- Guides a drone's slide-in battery and carries its plug and the boards above it.
- Datum: x across from the centre line, y aft, z up from the shell joint, in mm.
- Battery: 54 × 50 at y = 106, tapering 0.5° a side to its front at y = −52; centred at z = −12.8. The belly supports it from below.
- XT90 plug at the front: body 21 × 10.4, flange 34 × 13 with its front face at y = −55.6, two M2 threads 28 apart.
- Shell posts: tops at z = −24, x = ±32.8, y = −46 and 44, with screw pilots.
- Power board: 1.6 thick, holes 46 × 72, centre y = −15, underside z = 19.2. GPS: holes 26 × 26, centre y = 53, z = 22. Both take 2.2 × 6.5 tapping screws. Compass: 16 × 16, y = 85, z = 15.
- Leg drives stand at x = ±28.5, from y = −12 to 6.
- A 3 g stop puts 23 N on the plug.
- 4,000 a year.

One piece has to align the battery with its plug and hold three boards at set heights, which suits a moulding. ABS is enough for 23 N.

It is an inverted cup with 1.3 mm walls, open below and behind, so the core leaves it downward. The sides follow the battery's taper with 0.2 mm of play at the roof. Two 0.9 mm ribs under the roof, at x = ±17, follow its sloping top at the same play. Beside the leg drives the outside reaches x = 28.0, which leaves about 0.5 mm.

The plug's flange bears behind the front wall. A slide forms the 21.3 × 10.7 mm window and the two screw holes. Posts of 4.6 mm rise from the roof to the power board and the GPS. Their pilots stop 1.1 mm above the battery space, and the power board's 6.5 mm screws end 0.7 mm short of that. A 9.5 mm screw there would come 1.2 mm through the roof and reach the pack, so no screw longer than 6.5 mm may be fitted. A raised pad takes the compass. Four feet, 1.5 mm thick, meet the shell's posts. The mouth's edge leans 3°, where the mould's halves shut.

CAD program (CadQuery, mm):

```python
"""Battery tunnel. Guides the battery, and carries its plug, the power board, the GPS and the compass."""

import math
import cadquery as cq

WALL = 1.5
SHUT_OFF, INSIDE_R = 3, 0.7  # the lean of edges along which a mould's halves shut on each other; the radius where floor meets wall
PILOT = 1.8
CLEAR = 2.4
BOSS = 4.6
TUNNEL_Y, TUNNEL_ROOF, TUNNEL_FOOT, TUNNEL_WALL, TUNNEL_DRAFT, TUNNEL_PLAY = (-55.6, 96), 12.5, -24, 1.3, 0.6, 0.2
RUNNER_X = 17  # the battery slides between runners in the belly and under the tunnel's roof
TUNNEL_SCREWS = [(x * 32.8, y) for x in (1, -1) for y in (-46, 44)]
POWER_AT = (0, -15, 19.2)
POWER_HOLES = (46, 72)
GPS_AT, GPS_HOLES = (0, 53, 22), 26
COMPASS_AT = (0, 85, 15)
PLUG = (21, 10.4)
PLUG_FLANGE = (34, 13)
PLUG_SCREWS = 28
PACK = (54, 50)
PACK_Y = (-52, 106.2)
PACK_Z = -12.8
PACK_TAPER = 0.5


def peg(x, y, z0, z1, d, taper=0.5):
    """A round of diameter d at z0 that narrows toward z1 by its draft."""
    height = abs(z1 - z0)
    at, along = cq.Vector(x, y, z0), cq.Vector(0, 0, math.copysign(1, z1 - z0))
    if not taper:
        return cq.Solid.makeCylinder(d / 2, height, at, along)
    return cq.Solid.makeCone(d / 2, d / 2 - height * math.tan(math.radians(taper)), height, at, along)


def corners(x, y):
    return [(i * x / 2, j * y / 2) for i in (1, -1) for j in (1, -1)]


def pack_bottom(y):
    return PACK_Z - PACK[1] / 2 + (PACK_Y[1] - y) * math.tan(math.radians(PACK_TAPER))


def pack_top(y):
    return 2 * PACK_Z - pack_bottom(y)


def pack_side(y):
    return PACK[0] / 2 - (PACK_Y[1] - y) * math.tan(math.radians(PACK_TAPER))


def tunnel_body(out):
    """The tunnel's inside (0), or its outside (the wall). Its front leans by the draft, and meets the plug's flange; its mouth leans for the mould's halves to shut."""
    front, back = TUNNEL_Y[0] - out + (TUNNEL_ROOF - PACK_Z - PLUG_FLANGE[1] / 2) * math.tan(math.radians(TUNNEL_DRAFT)), TUNNEL_Y[1] + 8
    points = [(hand * (pack_side(y) + TUNNEL_PLAY + out), y) for hand, y in ((1, front), (1, back), (-1, back), (-1, front))]
    outline = cq.Sketch().polygon(points + points[:1]).vertices().fillet(1 + out)
    mouth = cq.Plane((0, TUNNEL_Y[1], TUNNEL_FOOT), (1, 0, 0), (0, 1, math.tan(math.radians(SHUT_OFF))))
    return (
        cq.Workplane("XY", origin=(0, 0, TUNNEL_ROOF + out))
        .placeSketch(outline)
        .extrude(TUNNEL_FOOT - TUNNEL_ROOF - out, taper=-TUNNEL_DRAFT)
        .faces(">Z")
        .edges()
        .fillet(INSIDE_R + out)
        .cut(cq.Workplane(mouth).rect(200, 200).extrude(40))
    )


top = TUNNEL_ROOF + TUNNEL_WALL
feet = (
    cq.Workplane("XY", origin=(0, 0, TUNNEL_FOOT))
    .pushPoints([(x - math.copysign(3, x), y) for x, y in TUNNEL_SCREWS])
    .slot2D(6 + 6.4, 6.4)
    .extrude(WALL)
)
tunnel = tunnel_body(TUNNEL_WALL).union(feet).cut(tunnel_body(0))

for x in (RUNNER_X, -RUNNER_X):
    runner = (
        cq.Workplane("XY")
        .rect(0.9, 120)
        .extrude(3, taper=-1)
        .rotate((0, 0, 0), (1, 0, 0), PACK_TAPER)
        .translate((x, 0, pack_top(0) + TUNNEL_PLAY))
    )
    tunnel = tunnel.union(runner.intersect(tunnel_body(TUNNEL_WALL / 2)))

posts = [(x, y + POWER_AT[1], POWER_AT[2]) for x, y in corners(*POWER_HOLES)] + [(x, y + GPS_AT[1], GPS_AT[2]) for x, y in corners(GPS_HOLES, GPS_HOLES)]
for x, y, z in posts:
    tunnel = tunnel.union(cq.Workplane(obj=peg(x, y, z, top, BOSS, -1)))

compass_seat = (
    cq.Workplane("XY", origin=COMPASS_AT)
    .placeSketch(cq.Sketch().rect(14, 14).vertices().fillet(2))
    .extrude(top - COMPASS_AT[2], taper=-2)
)
tunnel = tunnel.union(compass_seat)

for x, y, z in posts:
    tunnel = tunnel.cut(cq.Workplane(obj=peg(x, y, z, top - 0.2, PILOT, 0)))
for x, y in TUNNEL_SCREWS:
    tunnel = tunnel.cut(cq.Workplane(obj=peg(x, y, TUNNEL_FOOT, TUNNEL_FOOT + WALL, CLEAR, 0)))

plug_opening = (
    cq.Workplane("XZ", origin=(0, TUNNEL_Y[0] + 1, PACK_Z))
    .rect(PLUG[0] + 0.3, PLUG[1] + 0.3)
    .pushPoints([(-PLUG_SCREWS / 2, 0), (PLUG_SCREWS / 2, 0)])
    .circle(CLEAR / 2)
    .extrude(4)
)
tunnel = tunnel.cut(plug_opening)

result = tunnel
```
